Above a robot's battery, one part has to carry the upright post of the whole upper body, and some electrics. Positions are from its middle, x sideways, y rearward.

1. It rests on four pillars with M8 threads at (±118, ±75).
2. The post's foot, 96 mm square, stands in the middle on four M8 screws at (±36, ±36). A push on the robot's screen bends the post forward or back with 35 N m.
3. Two circuit boards on M3 standoffs: 62 × 48 mm round (84, 0) and 40 × 76 mm round (−88, −2).
4. A relay, M4 at (−95, 66) and (−41, 66), and a cable saddle, M4 at (0, −81) and (0, −55).
5. A grommet for a 26 mm hole at (−68, −62).
6. The body shell leaves 280 × 200 mm.

Quantity: one.

This is a flat plate with holes, so it is laser-cut from S235, tapped and zinc plated. Nothing needs bending.

I make it 5 mm thick. The 35 N m goes out to the pillars as 35 / 0.15 = 233 N on each pair. Over the 39 mm from pillars to foot screws that bends the plate with 9.1 N m, and across its width, less two holes, the stress averages 9 MPa. Strength would allow less, but the M3 and M4 threads are cut straight into the plate, and 5 mm gives them at least seven turns. That saves loose nuts above the battery.

The outline is 264 × 178 mm: 14 mm beyond the pillar screws on every side, with corners of 14 mm radius round them. Pillar and foot screws get plain 9 mm holes, which take up small errors in the pillars' places.

CAD program (build123d, mm):

```python
"""Deck. The bridge over the battery."""

from build123d import *

CUT = Mode.SUBTRACT
LEFT, RIGHT = 1, -1  # the robot's own sides, as the sign of x; it faces -y
FRONT, REAR = -1, 1
CLEAR = {2.2: 2.4, 3: 3.4, 4: 4.5, 5: 5.5, 6: 6.6, 8: 9}  # ISO 273 medium clearance holes
PLATE = 5
WHEEL_D = 125
AXLE_Z = WHEEL_D / 2
DROOP = 12
CARRIER_ABOVE = 33
BUSH_LONG = 49
BUMP_THICK = 3
FLOOR_Z = AXLE_Z + CARRIER_ABOVE - BUSH_LONG - DROOP - BUMP_THICK  # top of the chassis
PILLAR_AT = (118, 75)
PILLAR_LONG = 165
DECK_Z, DECK_MARGIN = FLOOR_Z + PILLAR_LONG, 14
DECK_TOP = DECK_Z + PLATE
GROMMET_AT = (-68, -62)
GROMMET_HOLE = 26
FOOT_GRID = 72
POWER_GRID = (62, 48)
POWER_AT = (84, 0)
STOP_GRID = (40, 76)
STOP_BOARD_AT = (-88, -2)
RELAY_AT = (-68, 66)
SADDLE_AT = (0, -68)
EAR_GRID = 54
EAR_HIGH = 3
SADDLE_GRID = 26


def corners(x, y):
    return [(i * x, j * y) for j in (FRONT, REAR) for i in (LEFT, RIGHT)]


def grid(wide, high=None):
    return corners(wide / 2, (high or wide) / 2)


def sunk(places, depth):
    return [p * Pos(0, 0, -depth) for p in places]


DECK_POSTS = [(x + u, y + v) for (x, y), holes in ((POWER_AT, POWER_GRID), (STOP_BOARD_AT, STOP_GRID)) for u, v in grid(*holes)]
DECK_PART_SCREWS = [Pos(*at) * Pos(s * x / 2, s * y / 2, DECK_TOP + EAR_HIGH) for at, x, y in ((RELAY_AT, EAR_GRID, 0), (SADDLE_AT, 0, SADDLE_GRID)) for s in (-1, 1)]


def rounds(places, d, depth, start=0):
    """Cylinders that run down from each place, beginning at start below it."""
    return [Solid.make_cylinder(d / 2, depth).moved(p * Pos(0, 0, -start - depth)) for p in places]


def drill(places, d, depth, start=0, lead=0):
    """Holes in the piece that is being built, with a lead-in chamfer if asked."""
    add(rounds(places, d, depth, start), mode=CUT)
    if lead:
        add([Solid.make_cone(d / 2, d / 2 + lead, lead).moved(p) for p in sunk(places, start + lead)], mode=CUT)


def deck_taps():
    return [(p, 3) for p in DECK_POSTS] + [(tuple(p.position)[:2], 4) for p in DECK_PART_SCREWS]


with BuildPart() as deck:
    with BuildSketch():
        RectangleRounded(*(2 * (at + DECK_MARGIN) for at in PILLAR_AT), DECK_MARGIN)
        with Locations(*corners(*PILLAR_AT), *grid(FOOT_GRID)):
            Circle(CLEAR[8] / 2, mode=CUT)
        with Locations(GROMMET_AT):
            Circle(GROMMET_HOLE / 2, mode=CUT)
    extrude(amount=PLATE)
    for thread in (3, 4):
        drill([Pos(*p, PLATE) for p, size in deck_taps() if size == thread], thread, PLATE)

result = deck.part
```
